This is the magnet of a spring-applied motor brake: it holds the springs and coil, and pulls the armature back. Datum: axis and the face toward the armature (z = 0), rearward positive.

- Armature: flat steel ring, 118 x 60 mm, 0.2 mm in front.
- Twelve springs, 8 mm across, each 98 N at a length of 20.2 mm from the armature.
- Potted coil: 75.2 to 95.8 mm across, 19 mm long; 7 mm socket to the rear, radius 42.75, at 60°.
- Three M4 x 35 screws from the rear, at radius 53.5, 30°, 150° and 270°, into a plate at z = -10 to -14.8.
- Motor housing: hub 59.9 mm through the middle; M5 screws from behind at radius 53.5, 90°, 210° and 330°.
- Lead masts pass at 60° and 120°: 18 mm wide, from radius 53 outward.
- At most 26 mm long. 3,000 a year.

The body is the magnet's iron, so it is mild steel, turned from a slug, milled and zinc plated.

The coil sits in a ring groove, 75 to 96 mm across and 19.5 mm deep. Inside it, the pole down to the 60 mm bore has about 1,500 mm² of face; the outer pole has about 2,600 mm². To beat 12 x 98 = 1,176 N they need about 1.1 T on the inner pole, well below saturation. At 25 mm long, the body has 5.5 mm of floor behind the coil to carry the flux across.

The spring pockets are 8.4 mm wide and 20 mm deep, in the outer pole. They stand in pairs, 11° to each side of a screw, so the force is even and the masts' places stay free. The M4 heads sink into the rear, which can then seat flat on the housing. The M5 threads are 10 mm deep. Two notches, 22 mm wide with floors at radius 51, clear the masts.

The model, in FreeCAD:

```python
"""Brake body. The pole face is z = 0."""

from math import cos, radians, sin, tan

import FreeCAD as App
import Part
from FreeCAD import Vector

LEAD_IN = 0.5
EDGE_BREAK = 0.3
CLEAR = {3: 3.4, 4: 4.5, 5: 5.5, 6: 6.6}
PITCH = {3: 0.5, 4: 0.7, 5: 0.8, 6: 1, 10: 1.5}
POWER_WAY = 60
SIGNAL_WAY = 120
MAST_WAYS = (POWER_WAY, SIGNAL_WAY)
BRAKE_D, BRAKE_BORE, BRAKE_L, BRAKE_CIRCLE_R = 118, 60, 25, 53.5
COIL_ROOM_IN, COIL_ROOM_OUT, COIL_ROOM_L, LEAD_HOLE = 75, 96, 19.5, 7
SPRING_POCKET_D = 8.4
SPRING_POCKET_L = 20
SPRING_SIDE = 11
SPACER_WAYS = (30, 150, 270)
MOUNT_WAYS = (90, 210, 330)
HEAD_ROOM_D, HEAD_ROOM_L, MOUNT_THREAD_L = 7.6, 4.5, 10
PASS_FLOOR = 51
PASS_W = 22
PASS_R = 5.5
SPRING_WAYS = sorted(way + side * SPRING_SIDE for way in SPACER_WAYS + MOUNT_WAYS for side in (-1, 1))
COIL_ROOM_R = (COIL_ROOM_IN + COIL_ROOM_OUT) / 4
ORIGIN, Z_AXIS = Vector(0, 0, 0), Vector(0, 0, 1)


def polar(radius, angle):
    return radius * cos(radians(angle)), radius * sin(radians(angle))


def section(points):
    """A half section from (radius, z), to be revolved about z."""
    corners = [Vector(r, 0, z) for r, z in points]
    return Part.Face(Part.makePolygon(corners + corners[:1]))


def ring_section(bore, outside, z0, z1, chamfer_in=0.0, chamfer_out=0.0):
    a, b = bore / 2, outside / 2
    inner = [(a + chamfer_in, z1), (a, z1 - chamfer_in), (a, z0 + chamfer_in), (a + chamfer_in, z0)] if chamfer_in else [(a, z1), (a, z0)]
    outer = [(b - chamfer_out, z0), (b, z0 + chamfer_out), (b, z1 - chamfer_out), (b - chamfer_out, z1)] if chamfer_out else [(b, z0), (b, z1)]
    return section(inner + outer)


def drill_depth(size, thread_l):
    return thread_l + 2 * PITCH[size]


def tapped(size, thread_l):
    """A blind tapped hole from z = 0 down: thread at its major diameter, then the tap drill and its point."""
    core, depth = (size - PITCH[size]) / 2, drill_depth(size, thread_l)
    profile = [(0, 0), (size / 2, 0), (size / 2, -thread_l), (core, -thread_l), (core, -depth), (0, -depth - core * tan(radians(20)))]
    return section(profile).revolve(ORIGIN, Z_AXIS, 360)


def brake_places(ways, z=0.0):
    return [Vector(*polar(BRAKE_CIRCLE_R, way), z) for way in ways]


def passes(width):
    """The two notches in the brake's rim."""
    notch = Part.makeBox(3 * PASS_R, width, BRAKE_L, Vector(PASS_FLOOR, -width / 2, 0))
    notch = notch.makeFillet(PASS_R, [e for e in notch.Edges if e.BoundBox.ZLength > BRAKE_L / 2])
    return [notch.rotated(ORIGIN, Z_AXIS, way) for way in MAST_WAYS]


body = ring_section(BRAKE_BORE, BRAKE_D, 0, BRAKE_L, LEAD_IN, EDGE_BREAK).revolve(ORIGIN, Z_AXIS, 360)
# The seam of the rim falls in a notch, so that it splits no face
body = body.rotated(ORIGIN, Z_AXIS, POWER_WAY)
body = body.cut(ring_section(COIL_ROOM_IN, COIL_ROOM_OUT, 0, COIL_ROOM_L).revolve(ORIGIN, Z_AXIS, 360))

holes = [Part.makeCylinder(SPRING_POCKET_D / 2, SPRING_POCKET_L, place) for place in brake_places(SPRING_WAYS)]
for place in brake_places(SPACER_WAYS):
    through = Part.makeCylinder(CLEAR[4] / 2, BRAKE_L, place)
    head_room = Part.makeCylinder(HEAD_ROOM_D / 2, HEAD_ROOM_L, place + Vector(0, 0, BRAKE_L - HEAD_ROOM_L))
    holes.append(through.fuse(head_room))
for place in brake_places(MOUNT_WAYS, BRAKE_L):
    holes.append(tapped(5, MOUNT_THREAD_L).translated(place))
holes.append(Part.makeCylinder(LEAD_HOLE / 2, BRAKE_L, Vector(*polar(COIL_ROOM_R, POWER_WAY), 0)))

for tool in holes + passes(PASS_W):
    body = body.cut(tool)

result = body.removeSplitter()
Part.show(result)
```
